- Holds a motor controller on top of a drone's arm tube, together with a second strap.
- Datum: the tube's axis; z up, y sideways.
- Tube: 50 mm outside, carbon with a glass outer ply; it must not be drilled for this.
- Controller: its flanks stand flush with the tube at y ±25, with an M4 thread in each at z 20, facing outward.
- Along the tube 30 mm is free.
- The controller weighs 0.34 kg; full thrust presses it onto the tube with about 7 N, and the two straps keep it there, also when the arm is stowed tilted.
- Motor vibration, dust, spray and washing.
- 2,400 a year.

With no holes allowed in the tube, the strap passes under it and pulls the controller down from both flanks. That makes a plain U: a half circle of 25 mm inner radius with two straight legs.

The load is only a few newtons, so 1.5 mm of 5052-H32 is ample, and this alloy takes the bend well. The blank is a strip 14 mm wide and about 135 mm long, cut by laser and rolled to shape.

The legs end at z 27, leaving 7 mm beyond the centre of each 4.5 mm screw hole. The M4 screws have half a millimetre of play to find their threads. Rounded tips, 6 mm in radius, leave no corner to catch a sleeve or a cable. Anodising protects the strip from spray.

The part in CadQuery (millimetres):

```python
"""Controller strap."""

import cadquery as cq

TUBE_D = 50
STRAP_W = 14
STRAP_T = 1.5
STRAP_SCREW_Z = 20
STRAP_TOP = 27

inner, outer = TUBE_D / 2, TUBE_D / 2 + STRAP_T
strap = (
    cq.Workplane("YZ")
    .moveTo(outer, STRAP_TOP)
    .lineTo(outer, 0)
    .threePointArc((0, -outer), (-outer, 0))
    .lineTo(-outer, STRAP_TOP)
    .lineTo(-inner, STRAP_TOP)
    .lineTo(-inner, 0)
    .threePointArc((0, -inner), (inner, 0))
    .lineTo(inner, STRAP_TOP)
    .close()
    .extrude(STRAP_W / 2, both=True)
    .edges("|Y")
    .fillet(STRAP_W / 2 - 1)
)
screw = (
    cq.Workplane("XZ")
    .center(0, STRAP_SCREW_Z)
    .circle(4.5 / 2)
    .extrude(outer, both=True)
)

result = strap.cut(screw)
```
